Two bulging amber eyes, 200,000 pairs a year, are fitted by a child from behind into a toy's face. Datum is the front of the face on its middle line, at the height of a peg that comes through the face from a separate brow. The face is 1.3 mm thick; its outside falls back 0.8 mm at 5 mm from the middle, 2.8 at 9.2, 5.7 at 12.4 and 9.4 at 14.5. Seen from the front, the eye openings reach from 3.7 to 14.6 mm out and are about 13 mm high. Their centres lie 3.8 mm below the peg, and they narrow towards the back. The peg is 3 mm across with crush ribs, and ends 5.1 mm behind the datum. The brow leaves each eye a hollow of 8.3 mm radius, centred 5.5 mm out, 3.8 mm down and 9.0 mm back. The eyes aren't lit, but should look deep and stay in when the head falls.

Two loose eyes would need two fixings, and the only one on offer is the peg in the middle. So both eyes sit on one bridge that lies against the inside of the face with 0.05 mm of clearance.

Each eye is part of a sphere of 8.1 mm radius, which leaves 0.2 mm under the brow. It is trimmed to the opening, less 0.12 mm all round. Eyes and bridge are hollowed from behind to walls of about 1.1 mm, so the colour stays even.

A boss 5.3 mm across in the middle of the bridge has a 3 mm hole. The brow's ribbed peg presses into it, and this clamps the face between brow and eyes. The bridge reaches past the openings above, below and between them, so the eyes can't come out forwards.

The material is a clear ABS, tinted amber. It is injection moulded in a polished cavity, and the parting follows the back of the bridge. On its outer side each eye's sphere is widest 9.0 mm behind the datum. From there to the bridge it would draw in again, by about 0.14 mm outside and 0.18 mm in the hollow, and catch in the mould. So behind that widest line both surfaces run back to the bridge with 0.7° of draft.

The model, in CadQuery:

```python
"""Eyes. The origin is on the middle line, 26.7 mm behind the brief's datum and 8.5 mm below it; x runs sideways, y back and z up."""

import math
import cadquery as cq

DRAFT = 1  # the bridge's
PIN_DRAFT = 0.7
PEG_D = 3.0  # the brow's peg, without its crush ribs
FACE_PLAN = [(0, -26.7), (5, -25.9), (9.2, -23.9), (12.4, -21), (14.5, -17.3), (15.8, -12.4), (16.2, -7), (16.4, 0)]
SKULL_WALL = 1.3
EYE_Z = 4.7
EYE_HOLE = [(-14, 8.7, 4.85, 6.1), (-29, 11.2, 7.5, 6.7)]  # y, centre x, half width, half height
EYEBALL, EYEBALL_R = (5.5, -17.7, EYE_Z), 8.1
EYE_BRIDGE, EYE_BACK = (14.5, -2.1, 11.6, 2), -15.6  # half width, bottom, top, corner radius
BROW_PEG = (0, 8.5)
BROW_PEG_END = -21.6


def inset(outline, by):
    """The outline, anticlockwise, with each side moved inward."""
    corners = [cq.Vector(x, y, 0) for x, y in outline]
    inward = [cq.Vector(0, 0, 1).cross(b - a).normalized() for a, b in zip(corners, [*corners[1:], corners[0]])]
    moved = [p + (inward[k - 1] + inward[k]) * (by / (1 + inward[k - 1].dot(inward[k]))) for k, p in enumerate(corners)]
    return [(p.x, p.y) for p in moved]


def mask(by=0.0):
    """The upright prism of the face, moved inward by so much."""
    outline = [(-x, y) for x, y in reversed(FACE_PLAN[1:])] + FACE_PLAN
    return cq.Workplane("XY", origin=(0, 0, -12)).spline(inset(outline, by)).close().extrude(44)


def eye_hole(less=0.0):
    rims = [
        cq.Wire.makeEllipse(high - less, wide - less, cq.Vector(x, y, EYE_Z), cq.Vector(0, -1, 0), cq.Vector(0, 0, 1))
        for y, x, wide, high in EYE_HOLE
    ]
    return cq.Workplane(obj=cq.Solid.makeLoft(rims, True))


def eyeball(radius, length):
    """The front half of a sphere, without its poles. From its widest line it runs back with draft, so that the mould lets it go."""
    dome = cq.Workplane(cq.Plane(EYEBALL, (-1, 0, 0), (0, 0, 1))).sphere(radius, angle1=-60, angle2=60, angle3=180)
    skirt = cq.Solid.makeCone(
        radius,
        radius + length * math.tan(math.radians(PIN_DRAFT)),
        length,
        cq.Vector(*EYEBALL),
        cq.Vector(0, 1, 0),
    )
    return dome.union(cq.Workplane(obj=skirt))


def eyes_outside():
    half_width, bottom, top, corner = EYE_BRIDGE
    depth = 28 + EYE_BACK
    outline = (
        cq.Sketch()
        .rect(2 * half_width, top - bottom)
        .vertices()
        .fillet(corner + depth * math.tan(math.radians(DRAFT)))
        .reset()
    )
    bridge = (
        cq.Workplane("XZ", origin=(0, EYE_BACK, (bottom + top) / 2))
        .placeSketch(outline)
        .extrude(depth, taper=DRAFT)
    )
    ball = eyeball(EYEBALL_R, EYE_BACK - EYEBALL[1]).intersect(eye_hole(0.12))
    return mask(SKULL_WALL + 0.05).intersect(bridge).union(ball).union(ball.mirror("YZ"))


def eyes_room():
    ball = eyeball(EYEBALL_R - 1.1, 3).intersect(eye_hole(1.1))  # past the back of the bridge
    x, z = BROW_PEG
    boss_r, boss_length = (PEG_D + 2.3) / 2, 25 + BROW_PEG_END
    boss = cq.Solid.makeCone(
        boss_r,
        boss_r - boss_length * math.tan(math.radians(PIN_DRAFT)),
        boss_length,
        cq.Vector(x, -25, z),
        cq.Vector(0, 1, 0),
    )
    peg_hole = (
        cq.Workplane("XZ", origin=(x, BROW_PEG_END + 0.5, z))
        .circle(PEG_D / 2)
        .extrude(26 + BROW_PEG_END + 0.5)
    )
    return (
        mask(SKULL_WALL + 1.15)
        .union(ball)
        .union(ball.mirror("YZ"))
        .cut(cq.Workplane(obj=boss))
        .union(peg_hole)
    )


result = eyes_outside().cut(eyes_room())
```
